Needed: the bracket that joins the right half of a scraper blade to its lift arm and lets the operator set the blade's pitch by hand.

In blade coordinates, d is depth rearward from the edge, h height and y outward from the centre line. The bracket bolts behind a 3 mm panel whose front face starts at d 62, y 125 and runs outward, coming forward at 6.6°. Its four M6 holes lie 48 and 80 mm along the panel, at h 142 and 178.

The arm's inner face is at y 151. Through the arm pass an M8 pivot bolt at d 92, h 190, an M8 clamp bolt 45 mm above it and an 8 mm detent pin 66 mm above it. The blade must pitch forward by 30°, in steps of 15°; the arm's bolts then move rearward as seen from the blade. At zero pitch the arm's front edge leans from d 77 at h 190 to d 70.7 at h 268, and a 22 mm tube runs from the arm's inner face to the other arm at d 96, h 284. Both swing with the arm.

The push gives up to 35 N·m about the pivot. Wet manure, 200 a year.

Pitch needs a pivot, something that can't slip and something that takes out the rattle. All three fit on one flat leg against the arm, so the bracket is a single angle of 5 mm 304, laser-cut and folded once.

The leg lies at y 146 to 151. It has an 8.4 mm pivot hole, a curved slot of 45 mm radius for the clamp bolt and three 8.3 mm holes at 66 mm radius, 15° apart. The pin alone can hold the pitch: 35 N·m at 66 mm is 530 N, or 13 MPa on the hole's wall. The clamp bolt only has to stop the play.

The other flange follows the panel's angle and carries the four M6 holes. The fold is therefore 6.6° off square, with a 6.5 mm inside radius.

The leg's outline keeps 12 mm from the centres of the pin holes and ends in an arc about the pivot, which passes the tube with 5 mm to spare. Below h 116 there is nothing to fasten, so it stops there.

The fold stops short of the leg's top, so that the leg lies flat on the arm at zero pitch. Its inside radius runs out at d 72.8, so above h 241 a fold of full height would lift the arm's front edge, by about 0.3 mm at the top. Everything forward of d 76 is therefore cut away above h 220, where the arm's edge is still about 1.7 mm clear of the radius; the M6 holes lie well below that.

CAD program (CadQuery, mm):

```python
"""Right blade bracket. Screwed to a wing. A pin through one of three holes holds the pitch, and a bolt in the curved slot clamps the leg to the arm."""

from math import atan2, cos, degrees, radians, sin
import cadquery as cq

CLEAR = {3: 3.4, 4: 4.5, 5: 5.5, 6: 6.6, 8: 9, 10: 11}  # clearance holes, ISO 273
BEND_R = {1.5: 1.5, 2: 2.5, 2.5: 3, 3: 4, 4: 5, 5: 6.5}  # inside radius for each sheet thickness
ARM_Y = 172
ARM_GAP = 38
ARM_T = 2
ARM_W = ARM_GAP + 2 * ARM_T
BLADE_T = 3
BLADE_HALF = 360
BLADE_DEEP = 62
BLADE_END = 35
BLADE_FLAT = 125
WING_RUN = BLADE_HALF - BLADE_T - BLADE_FLAT
WING_ANGLE = degrees(atan2(BLADE_DEEP - BLADE_END, WING_RUN))
WING_SCREWS = [(run, h) for run in (48, 80) for h in (142, 178)]
BRACKET_T, BRACKET_LOW, BRACKET_RUN, BRACKET_RIM = 5, 116, 94, 12
FOLD_CUT = (76, 220)  # forward of this depth and above this height the fold is cut away, as its inside radius would lift the arm
PITCH_PIN, PITCH_ARM, PITCH_RANGE = (92, 190), 45, 30
INDEX_ARM = 66
INDEX_STEPS = 2
INDEX_HOLE = 8.3
PIN_HOLE = 8.4
SLOT_W = 8.4


def polar(centre, radius, angle):
    return (centre[0] + radius * cos(radians(angle)), centre[1] + radius * sin(radians(angle)))


def on_wing(side):
    """The front face of a blade wing: x runs outward along it, y up; z points to the rear on the right side."""
    way = (-sin(radians(WING_ANGLE)), side * cos(radians(WING_ANGLE)), 0)
    return cq.Workplane(cq.Plane((BLADE_DEEP, side * BLADE_FLAT, 0), way, (way[1], -way[0], 0)))


def corner(face, y):
    """The point at which a face along the wing reaches y."""
    point = face.plane.toWorldCoords(((y - face.plane.origin.y) / cos(radians(WING_ANGLE)), 0))
    return (point.x, point.y)


wing = on_wing(1).workplane(offset=BLADE_T)
wing_rear = wing.workplane(offset=BRACKET_T)
leg_y, top = ARM_Y - ARM_W / 2 - BRACKET_T, PITCH_PIN[1] + INDEX_ARM + BRACKET_RIM
toe, toe_rear = [face.plane.toWorldCoords((BRACKET_RUN, 0)) for face in (wing, wing_rear)]
heel, heel_rear = corner(wing, leg_y), corner(wing_rear, leg_y + BRACKET_T)
holes = [polar(PITCH_PIN, INDEX_ARM, 90 - k * PITCH_RANGE / INDEX_STEPS) for k in range(INDEX_STEPS + 1)]
root, foot = (PITCH_PIN[0], BRACKET_LOW), polar(holes[-1], BRACKET_RIM, -15)
slot_start, slot_mid, slot_end = [90 - k * PITCH_RANGE for k in (0, 0.5, 1)]
slot_in, slot_out = PITCH_ARM - SLOT_W / 2, PITCH_ARM + SLOT_W / 2
mid_height = (BRACKET_LOW + top) / 2

# the bent strip
strip = (
    cq.Workplane("XY", origin=(0, 0, BRACKET_LOW))
    .moveTo(toe.x, toe.y)
    .lineTo(*heel)
    .lineTo(foot[0] + 1, leg_y)
    .lineTo(foot[0] + 1, leg_y + BRACKET_T)
    .lineTo(*heel_rear)
    .lineTo(toe_rear.x, toe_rear.y)
    .close()
    .extrude(top - BRACKET_LOW)
    .edges("|Z")
    .edges(cq.selectors.NearestToPointSelector((*heel_rear, mid_height)))
    .fillet(BEND_R[BRACKET_T])
    .edges("|Z")
    .edges(cq.selectors.NearestToPointSelector((*heel, mid_height)))
    .fillet(BEND_R[BRACKET_T] + BRACKET_T)
)

# the side view, with the pin holes and the curved slot
side_view = (
    cq.Workplane("XZ")
    .moveTo(PITCH_PIN[0], top)
    .lineTo(FOLD_CUT[0], top)
    .lineTo(*FOLD_CUT)
    .lineTo(0, FOLD_CUT[1])
    .lineTo(0, BRACKET_LOW)
    .lineTo(*root)
    .lineTo(*foot)
    .threePointArc(
        polar(holes[-1], BRACKET_RIM, (75 - PITCH_RANGE) / 2),
        polar(holes[-1], BRACKET_RIM, 90 - PITCH_RANGE),
    )
    .threePointArc(
        polar(PITCH_PIN, INDEX_ARM + BRACKET_RIM, 90 - PITCH_RANGE / 2),
        (PITCH_PIN[0], top),
    )
    .close()
    .pushPoints([PITCH_PIN])
    .circle(PIN_HOLE / 2)
    .pushPoints(holes)
    .circle(INDEX_HOLE / 2)
    .extrude(-BLADE_HALF)
)
slot = (
    cq.Workplane("XZ")
    .moveTo(*polar(PITCH_PIN, slot_out, slot_start))
    .threePointArc(polar(PITCH_PIN, slot_out, slot_mid), polar(PITCH_PIN, slot_out, slot_end))
    .threePointArc(
        polar(polar(PITCH_PIN, PITCH_ARM, slot_end), SLOT_W / 2, slot_end - 90),
        polar(PITCH_PIN, slot_in, slot_end),
    )
    .threePointArc(polar(PITCH_PIN, slot_in, slot_mid), polar(PITCH_PIN, slot_in, slot_start))
    .threePointArc(
        polar(polar(PITCH_PIN, PITCH_ARM, slot_start), SLOT_W / 2, slot_start + 90),
        polar(PITCH_PIN, slot_out, slot_start),
    )
    .close()
    .extrude(-BLADE_HALF)
)

bracket = (
    strip.intersect(side_view)
    .cut(slot)
    .copyWorkplane(wing_rear)
    .pushPoints(WING_SCREWS)
    .hole(CLEAR[6], BRACKET_T)
)

result = bracket
```
